- Makes a keyboard's space bar sink level when it is struck at one end.
- Datum: the bar's switch, in the middle; x along the bar.
- The bar's top is 136 mm long, so it ends 68 mm from the datum on either side.
- Two eyes in the bar at x = ±54.5, each 1.25 mm thick, with a slot 1.4 high and 3.4 long, lying front to back.
- Two clips on the board at x = ±54.5, each 1.6 mm wide, with a 1.4 mm bore. Their axis is 9.5 mm in front of the eyes and 4 mm below them at rest.
- Stroke 4 mm; the switch pushes back with 0.6 N in the middle.
- The far end may lag by 0.5 mm at most.
- Indoor use, no lubrication plan, no rust.
- 30,000 a year.

The two ends need a stiff link in torsion, and a bent wire is the cheapest one: 1.5 mm annealed stainless 304, formed in one pass. The straight part turns in the clips. At each end it cranks back √(9.5² + 4²) = 10.3 mm and turns inward into an eye. At the bottom of the stroke the cranks lie flat, and the tips have moved 0.8 mm along the slots, which allow 1 mm.

A push at one end of the bar, 68 mm from the middle, puts 0.6 x 68 / 109 = 0.374 N on each eye. The twist over 114 mm is 0.374 x 10.3 x 114 / (77,000 x 0.497) = 0.0115 rad, or 0.12 mm at the tip. With slots and bores of 1.6 mm, the 0.1 mm play in the eyes and again in the clips can bring the lag to 0.32 mm from eye to eye, which is 0.32 x 136 / 109 = 0.40 mm from end to end of the bar. That meets the limit, which still holds with 0.14 mm play in each.

A 1.2 mm wire would fit the 1.4 mm slots and bores, but it twists by 0.29 mm and has 0.2 mm play twice, so it would lag by 0.69 x 136 / 109 = 0.86 mm and miss the limit by 0.36 mm. The 1.5 mm wire doesn't go into the 1.4 mm slots and bores, so the designer of the eyes and clips is asked for slots 1.6 mm high and 3.6 mm long, which keep the tips' 1 mm, for bores of 1.6 mm, and for clip mouths 0.3 mm wider. The wire still turns freely in them, and is ordered only once they are agreed. The shift and return keys use the same eyes and clips, so their wires are 1.5 mm too.

The cranks stand at x = ±57.2, 1.15 mm outside the clips, so they don't rub. The tips reach 1.6 mm past the eyes and can't slip out. Bends have a 1.5 mm centre-line radius. That is 0.75 mm inside, half the wire's diameter, so the wire is bought annealed.

CAD program (FreeCAD, mm):

```python
"""Levelling wire, drawn flat about the middle of its straight part: x along the bar, y along the cranks.

In place this origin lies 9.5 mm in front of the switch, and at rest the cranks rise 23 degrees toward the eyes.
"""

import math
import FreeCAD as App
import Part
from FreeCAD import Vector

LONG_KEYS = {"Space bar": (54.5, 0), "Shift cap": (11, 0), "Return cap": (11, 90)}  # each has a levelling wire: its eyes from the switch, and its turn
LEVEL_D = 1.5  # the eyes' slots and the clips' bores must be 0.1 wider
LEVEL_ARM = 9.5
LEVEL_Z = 3.5
LEVEL_OUT = 2.7
LEVEL_TIP = 4.9
LEVEL_R = 1.5
EYE_Z = 7.5
LEVEL_REACH = math.hypot(LEVEL_ARM, EYE_Z - LEVEL_Z)
cap = "Space bar"


def line(x1, y1, x2, y2):
    return Part.makeLine(Vector(x1, y1, 0), Vector(x2, y2, 0))


def bend(x, y, start):
    return Part.makeCircle(LEVEL_R, Vector(x, y, 0), Vector(0, 0, 1), start, start + 90)


x = LONG_KEYS[cap][0] + LEVEL_OUT
path = Part.Wire([
    line(LEVEL_TIP - x, LEVEL_REACH, LEVEL_R - x, LEVEL_REACH),
    bend(LEVEL_R - x, LEVEL_REACH - LEVEL_R, 90),
    line(-x, LEVEL_REACH - LEVEL_R, -x, LEVEL_R),
    bend(LEVEL_R - x, LEVEL_R, 180),
    line(LEVEL_R - x, 0, x - LEVEL_R, 0),
    bend(x - LEVEL_R, LEVEL_R, 270),
    line(x, LEVEL_R, x, LEVEL_REACH - LEVEL_R),
    bend(x - LEVEL_R, LEVEL_REACH - LEVEL_R, 0),
    line(x - LEVEL_R, LEVEL_REACH, x - LEVEL_TIP, LEVEL_REACH),
])
profile = Part.Wire(Part.makeCircle(LEVEL_D / 2, Vector(LEVEL_TIP - x, LEVEL_REACH, 0), Vector(-1, 0, 0)))
wire = path.makePipeShell([profile], True, False)

result = wire
Part.show(result)
```
